We need 800 a year of the bone between the middle and end joints of a robot finger. Lengths count from the middle joint's axis toward the tip. The knuckle below it has a band 13.5 mm wide, reaching 6.7 mm to the back and 7.3 mm to the palm with 5 mm corners, that ends at 13 mm. From there a spigot 7.4 mm wide, reaching 5.35 mm to the back and 5.55 mm to the palm with 2.1 mm corners, goes on to 17.6 mm. The fingertip hinges at 24 mm on a 2.02 mm pin that must not turn in this piece; its hub is 7.3 mm wide with its bushes, and its shoulder, 6.3 mm beyond the pin, folds 62° toward the palm. A link runs through the inside from knuckle to tip. A spring at the fingertip's hinge presses the tip open, and one of its legs bears on this piece at 18.6 mm, about 6.5 mm to the palm. With 10 N on the fingertip, the pin pulls with 57 N along the finger and 29 N toward the back.

The piece is a short tube at one end and a fork at the other, milled from 6061-T6. The outside repeats the band's 13.5 × 14 mm and its corners, so the finger runs on without a step.

One opening, 7.5 × 11 mm, goes right through. It takes the spigot with 0.05 mm a side for adhesive, lets the link pass, and at the far end becomes the fork. 57 N over some 140 mm² of bond is only 0.4 MPa. The fork's 7.5 mm leaves the hub 0.2 mm of float.

From 18.6 mm on, back and palm are open, which leaves two cheeks of 3 mm. The palm wall, 1.7 mm thick, ends there and carries the spring's leg on its edge. The pin is pressed into reamed 2.00 mm holes and bears with less than 10 MPa.

The palm side of the end is rounded off, so the fingertip's shoulder passes it with about 0.4 mm to spare through the whole fold.

The part in OpenSCAD (millimetres):

```openscad
// Middle finger segment.

$fn = 96;

PIN_D = 2.0;
LEAD_IN = 0.3;
MIDDLE_L = 24;
MIDDLE_W = 13.5;
MIDDLE_Y = [-6.7, 7.3];
MIDDLE_R = 5;
MIDDLE_BAND = [7.9, 13];
MIDDLE_TOP = 29.1;
FORK_W = 7.5;
FORK_Z = 18.6;
SOCKET_Y = [-5.4, 5.6];
SOCKET_R = 2.1;
eps = 0.01;

// A rounded rectangle from u[0] to u[1] and v[0] to v[1].
module span(u, v, radius) {
    hull()
        for (x = [u[0] + radius, u[1] - radius], y = [v[0] + radius, v[1] - radius])
            translate([x, y]) circle(radius);
}

function about(width) = [-width / 2, width / 2];

// The side profile, in y and z.
module middle_end() {
    hull() {
        polygon([[-8, 0], [9, 0], [9, MIDDLE_L - 4.2]]);
        translate([1.5, MIDDLE_TOP - 4]) circle(4);
        translate([-5.8, MIDDLE_TOP - 1]) circle(1);
    }
}

// A through hole along z with a lead-in at both mouths.
module reamed(d, length, lead = LEAD_IN) {
    r = d / 2;
    rotate_extrude()
        polygon([
            [0, -0.5], [r + lead, -0.5], [r + lead, 0], [r, lead],
            [r, length - lead], [r + lead, length],
            [r + lead, length + 0.5], [0, length + 0.5]
        ]);
}

difference() {
    intersection() {
        translate([0, 0, MIDDLE_BAND[1]])
            linear_extrude(MIDDLE_TOP - MIDDLE_BAND[1])
                span(about(MIDDLE_W), MIDDLE_Y, MIDDLE_R);
        rotate([90, 0, 90])
            linear_extrude(MIDDLE_W + 2, center = true)
                middle_end();
    }

    // socket
    linear_extrude(FORK_Z + eps)
        span(about(FORK_W), SOCKET_Y, SOCKET_R);

    // fork
    translate([-FORK_W / 2, -10, FORK_Z])
        cube([FORK_W, 20, MIDDLE_TOP - FORK_Z + 1]);

    // pin hole
    translate([-MIDDLE_W / 2, 0, MIDDLE_L])
        rotate([0, 90, 0])
            reamed(PIN_D, MIDDLE_W);
}
```
